Behind a servo motor sits an encoder that needs a cover against dust and wash-down (IP65), which also carries the encoder's connector, facing up. The motor's rear face offers a recess 120 mm wide and 2 deep, a 95 mm O-ring in its floor and M4 threads on a 109 mm circle at 45°; measured from that floor, the encoder's fixing fills Ø66 up to 3 mm, encoder and board, with the cable between them, fill Ø60 up to 33 mm, and a loop of wires fills Ø55 up to 43 mm. The connector has a 38 mm square flange on a gasket 39 mm square and 1 mm thick, with M3 screws 29.4 mm apart, and a 28 mm body whose pins end 12 mm below the flange; the yearly need is 2,400, and the casing may reach 125 °C.

A thin, closed cup with a block on its side is a die casting at this volume; A380 fills walls of about 3.5 mm. It is gated on the rim, which is turned afterwards to 119.9 mm for the recess. The flange is 5 mm thick and presses flat on the O-ring.

Inside, the cup is 46.5 mm deep, which clears the wire loop by 3.5 mm. The connector's seat is milled 50 mm above the axis. Its pins then end at least 38 mm from the axis, and the loop ends at 27.5. The wall under the seat is about 8 mm thick, so the M3 holes stay blind and no water passes along the screws. The walls have draft, and eighteen ribs run along the outside, except at the block.

The part in CadQuery (millimetres):

```python
"""Encoder cover."""

import math
import cadquery as cq

EDGE = 0.3  # chamfer at the mouth of a hole, and on cut edges that a hand meets
LEAD_IN = 0.6  # chamfer of spigots, bores and seats
DRILL_POINT = 140
CAST_STOCK = 0.6
OUTER_DRAFT = 1
COVER_L = 50
COVER_D, COVER_WALL, COVER_RIB_D, COVER_RIB_T, COVER_RIBS = 75, 3.5, 84, 2.6, 24
COVER_FLANGE_D, COVER_FLANGE_T = 120, 5
COVER_BLOCK_W, COVER_BLOCK_TOP, COVER_BLOCK_WALL, COVER_PAD_FROM, ENCODER_SOCKET_AT = 42, 50, 8.5, 9, 30
COVER_SCREW_R = 54.5
COVER_HOLE_D = 4.5
SOCKET_PITCH = 29.4
SOCKET_TAIL = 9
SOCKET_HOLE_D = 29
SOCKET_TAP, SOCKET_TAP_DEPTH = 3, 5
SOCKET_DRILL, SOCKET_DRILL_DEPTH = 2.5, 6  # blind, so that no water gets past the gasket

# flange and turned body
rim = (COVER_FLANGE_D - 0.1) / 2
body = (
    cq.Workplane("XZ")
    .polyline([
        (0, 0),
        (rim - LEAD_IN, 0),
        (rim, LEAD_IN),
        (rim, COVER_FLANGE_T - EDGE),
        (rim - EDGE, COVER_FLANGE_T),
        (COVER_D / 2, COVER_FLANGE_T),
        (COVER_D / 2 - 0.8, COVER_L),
        (0, COVER_L),
    ])
    .close()
    .revolve(360, (0, 0, 0), (0, 1, 0))
    .edges(cq.selectors.RadiusNthSelector(1)).fillet(1.5)
    .edges(">Z").fillet(3)
)

# ribs all round, but for the block
rib_step = 360 / COVER_RIBS
ribs = (
    cq.Workplane("XY")
    .workplane(offset=COVER_FLANGE_T - 1)
    .polarArray((COVER_D + COVER_RIB_D) / 4 - 2, 9.5 * rib_step, 17 * rib_step, 18)
    .slot2D((COVER_RIB_D - COVER_D) / 2 + 5, COVER_RIB_T + 1)
    .extrude(COVER_L - COVER_FLANGE_T - 1, taper=OUTER_DRAFT)
)

# block of the encoder receptacle
block_h = COVER_BLOCK_TOP - 15
block_outline = (
    cq.Sketch()
    .push([(0, COVER_BLOCK_TOP + 2 * CAST_STOCK - block_h / 2)])
    .rect(COVER_BLOCK_W + 1, block_h)
    .reset()
    .vertices()
    .fillet(2)
)
block = (
    cq.Workplane("XY")
    .workplane(offset=COVER_FLANGE_T - 1)
    .placeSketch(block_outline)
    .extrude(COVER_L - COVER_FLANGE_T + 1, taper=OUTER_DRAFT)
)

# room inside
room_h = COVER_BLOCK_TOP - COVER_BLOCK_WALL + 1
room_outline = (
    cq.Sketch()
    .circle(COVER_D / 2 - COVER_WALL)
    .push([(0, room_h / 2)])
    .rect(COVER_BLOCK_W - 2 * COVER_WALL, room_h)
    .reset()
    .clean()
    .vertices(cq.selectors.BoxSelector((-COVER_D, 1, -1), (COVER_D, COVER_D, 1)))
    .fillet(3)
)
room = (
    cq.Workplane("XY")
    .workplane(offset=-CAST_STOCK)
    .placeSketch(room_outline)
    .extrude(COVER_L - COVER_WALL + CAST_STOCK, taper=1.5)
)

cover = body.union(ribs).union(block).cut(room)

# seat of the receptacle
cover = cover.cut(
    cq.Workplane("XY", origin=(0, COVER_BLOCK_TOP, COVER_PAD_FROM))
    .box(COVER_BLOCK_W + 4, 3, COVER_L, centered=(True, False, False))
)
cover = cover.cut(  # chamfer at the end of the seat
    cq.Workplane("XY")
    .box(COVER_BLOCK_W + 4, 3, 3, centered=(True, False, True))
    .rotate((0, 0, 0), (1, 0, 0), 45)
    .translate((0, COVER_BLOCK_TOP, COVER_L - EDGE))
)
cover = cover.cut(
    cq.Workplane("XZ", origin=(0, COVER_BLOCK_TOP, ENCODER_SOCKET_AT))
    .circle(SOCKET_HOLE_D / 2)
    .extrude(SOCKET_TAIL + 1)
)

# tapped holes of the receptacle
tip = SOCKET_DRILL / 2 * math.tan(math.radians(90 - DRILL_POINT / 2))
screw_hole = (
    cq.Workplane("XY")
    .polyline([
        (0, 0),
        (SOCKET_TAP / 2 + EDGE, 0),
        (SOCKET_TAP / 2, -EDGE),
        (SOCKET_TAP / 2, -SOCKET_TAP_DEPTH),
        (SOCKET_DRILL / 2, -SOCKET_TAP_DEPTH),
        (SOCKET_DRILL / 2, -SOCKET_DRILL_DEPTH),
        (0, -SOCKET_DRILL_DEPTH - tip),
    ])
    .close()
    .revolve(360, (0, 0, 0), (0, 1, 0))
)
for x in (-SOCKET_PITCH / 2, SOCKET_PITCH / 2):
    for z in (-SOCKET_PITCH / 2, SOCKET_PITCH / 2):
        cover = cover.cut(screw_hole.translate((x, COVER_BLOCK_TOP, ENCODER_SOCKET_AT + z)))

# screw holes of the flange
result = (
    cover.faces("<Z")
    .workplane(origin=(0, 0, 0))
    .polarArray(COVER_SCREW_R, 45, 360, 4)
    .cskHole(COVER_HOLE_D, COVER_HOLE_D + 2 * EDGE, 90)
)
```
